This piece turns the plain end of a hull tube into a socket that seals. All stations are from the tube's end face. The aluminium tube is bored 141.5 mm for the first 66 mm, then 140 mm. It has twelve 4.5 mm holes, 30° apart, at 7 mm.

A stepped plug enters from the same face: 134.92 mm across for 12 mm, tapering to 132.92 mm at 13 mm, and 33 mm long. It carries two O-rings of 3.53 mm cord in grooves with a 127.4 mm floor, at 18 to 22.2 and 25.5 to 29.7 mm. M4 screws pass through the tube's holes into the plug.

When the tube is slid over the chassis, discs of 132.6 mm, with a 1.5 mm chamfer on the leading edge, come through from the 140 mm side and must not catch. Sea water outside at 10 bar, proof 15. No water may get past between tube and plug. 160 a year.

The ring fills the gap between a drawn tube and a precise plug, and it must seal against both. I turn it from 6061-T6, like the tube, anodise it and bond it in. Its 141.2 mm outside leaves 0.15 mm all round for epoxy, which is also the water seal, so the ring uses the full 66 mm of the seat.

A 133 mm bore squeezes the cord to 2.8 mm, or 21%. The first 13 mm are 135 mm wide, because the O-rings stand 134.5 mm across and would otherwise drag over the screw holes. A 3.5 mm slope then closes them down.

At the inner end a 13 mm ramp of about 15° opens to 139.8 mm. It lifts the sagging chassis discs into the bore. The twelve 4.5 mm holes take pins that line the ring up while the epoxy sets. Seal bore and bond face are turned in one chucking, so they run true.

CAD program (CadQuery, mm):

```python
"""End ring."""

import cadquery as cq

TUBE_BORE_R, TUBE_SEAT_R = 70, 70.75  # the bore stays as drawn, and the seats clean up its ovality
CLEAR = {3: 3.4, 3.5: 3.8, 4: 4.5, 5: 5.5}
SEAL_R = 66.5
LAND_R = 67.5
LAND_L = 13
SOCKET = [(LAND_R + 0.4, 0), (LAND_R, 1), (LAND_R, LAND_L), (SEAL_R, LAND_L + 3.5)]
JOINT_ANGLES = range(0, 360, 30)
JOINT_SCREW_S = 7
END_RING_L, RAMP_L, BOND_GAP = 66, 13, 0.15
END_RING_OUT = [(TUBE_SEAT_R - BOND_GAP, 0), (TUBE_SEAT_R - BOND_GAP, END_RING_L - 1), (TUBE_SEAT_R - 0.25, END_RING_L)]
END_RING_IN = [*SOCKET, (SEAL_R, END_RING_L - RAMP_L), (TUBE_BORE_R - 0.1, END_RING_L)]


ring = (
    cq.Workplane("XY")
    .polyline(END_RING_OUT + END_RING_IN[::-1])
    .close()
    .revolve(360, (0, 0, 0), (0, 1, 0))
)

bore = (
    cq.Workplane("XY", origin=(0, JOINT_SCREW_S, TUBE_SEAT_R))
    .circle(CLEAR[4] / 2)
    .extrude(-5)
)
for angle in JOINT_ANGLES:
    ring = ring.cut(bore.rotate((0, 0, 0), (0, 1, 0), angle))

result = ring
```
